Shopping of up to 30 N, possibly all in the middle, rests on this bottom of a toy cart's basket, which is used indoors and made 60,000 times a year. Taking x rearward along the cart's centre line and heights from the bottom of the grooves that hold it, the side grooves are 2.2 mm high and 5 mm deep, run from x = 23 to 253, and end 107.3 mm from the centre line at x = 10 and 114 mm at x = 265; one side is pressed on last, over the edge. The end walls have similar grooves, 150 mm long, which end at x = −1.2 and 276.6 between flanges that stand 2 mm inside the cart's side planes (88.5 mm from the centre line at x = 0, spreading 1.5°), and nothing may hang more than 8 mm below, where the sides also turn in a 2 mm flange, its top 6 mm down.

A plain 2 mm plate fits the grooves but is too limp over a span of 211 mm, so I put ribs underneath. Eleven cross ribs, 1.4 mm thick and 8 mm deep, stand 25 mm apart, with four long ribs to spread the load. If three cross ribs share 30 N in the middle, each takes 530 N·mm. At 33 mm³ that is 16 MPa, which polypropylene carries.

The cross ribs ramp up near their ends to pass over the side flanges, and stop short of the grooves. The long edges are bevelled by 2 × 0.6 mm on both faces, so that the last side finds them as it is pressed on. A narrower tab at each end goes between the end walls' flanges into their grooves.

It is injection moulded, with all ribs on one side and drafted, so the mould is a simple open-and-shut one.

CAD program (CadQuery, mm):

```python
"""Floor. A ribbed plate: a tab at each end lies in the groove of a panel, and its bevelled long edges in those of the frames."""

from math import cos, radians, sin, tan
import cadquery as cq

WALL, RIB, DRAFT, PLAY = 2, 1.4, 1, 0.2
HALF, FLARE = 88.5, 1.5  # half the room between the frames at x = 0; they spread toward the rear
BOTTOM = 153
BAND_DEEP = 20.5
FLOOR_Z, FLOOR_X, FLOOR_RIBS, FLOOR_RIB_PITCH = 161, (9.9, 265.4), (11, 4), (25, 55)
FLOOR_TAB, FLOOR_BEVEL, RIB_RAMP = 10.8, (2, 0.6), 66
LEDGE = 5


def half(x):
    """Half the room between the frames at x."""
    return HALF + x * tan(radians(FLARE))


def floor_plan(x0, x1, beyond):
    """An outline from x0 to x1 that reaches so far beyond the inner planes of the frames."""
    corners = [(x, side * (half(x) + beyond)) for x, side in ((x0, -1), (x1, -1), (x1, 1), (x0, 1))]
    return cq.Workplane("XY").polyline(corners).close()


def along_frames(points, beyond):
    """A profile (outward, up) swept along both frames, so far beyond their inner planes."""
    flare = radians(FLARE)
    plane = cq.Plane(
        origin=(0, HALF + beyond, 0),
        xDir=(-sin(flare), cos(flare), 0),
        normal=(cos(flare), sin(flare), 0),
    )
    bar = cq.Workplane(plane).polyline(points).close().extrude(FLOOR_X[1] + HALF)
    return bar.union(bar.mirror("XZ"))


(x0, x1), tongue = FLOOR_X, BAND_DEEP - WALL - 2 * PLAY
middle, depth = (x0 + x1) / 2, FLOOR_Z - BOTTOM

cross_ribs = (
    cq.Workplane("XY", origin=(middle, 0, 0))
    .rarray(FLOOR_RIB_PITCH[0], 1, FLOOR_RIBS[0], 1)
    .rect(RIB, 3 * HALF)
    .extrude(-depth, taper=DRAFT)
)
long_ribs = (
    cq.Workplane("XY", origin=(middle, 0, 0))
    .rarray(1, FLOOR_RIB_PITCH[1], 1, FLOOR_RIBS[1])
    .rect(FLOOR_RIB_PITCH[0] * (FLOOR_RIBS[0] - 1), RIB)
    .extrude(-depth, taper=DRAFT)
)

# The cross ribs ramp up over the frames' bottom flanges, and end at their ledges
low = depth + 1
ramps = along_frames(
    [(0, 0), (-low * tan(radians(RIB_RAMP)), -low), (HALF, -low), (HALF, 0)],
    tongue - LEDGE - 0.6,
)
ribs = cross_ribs.union(long_ribs).cut(ramps)

wide, high = FLOOR_BEVEL
plate = (
    floor_plan(x0, x1, tongue)
    .extrude(WALL)
    .cut(along_frames([(-wide, 0), (0, 0), (0, high)], tongue))
    .cut(along_frames([(-wide, WALL), (0, WALL - high), (0, WALL)], tongue))
)
tabs = floor_plan(x0 - FLOOR_TAB, x1 + FLOOR_TAB, -WALL - 1.3).extrude(WALL).edges("|Z").fillet(2)

result = plate.union(tabs).union(ribs)
```
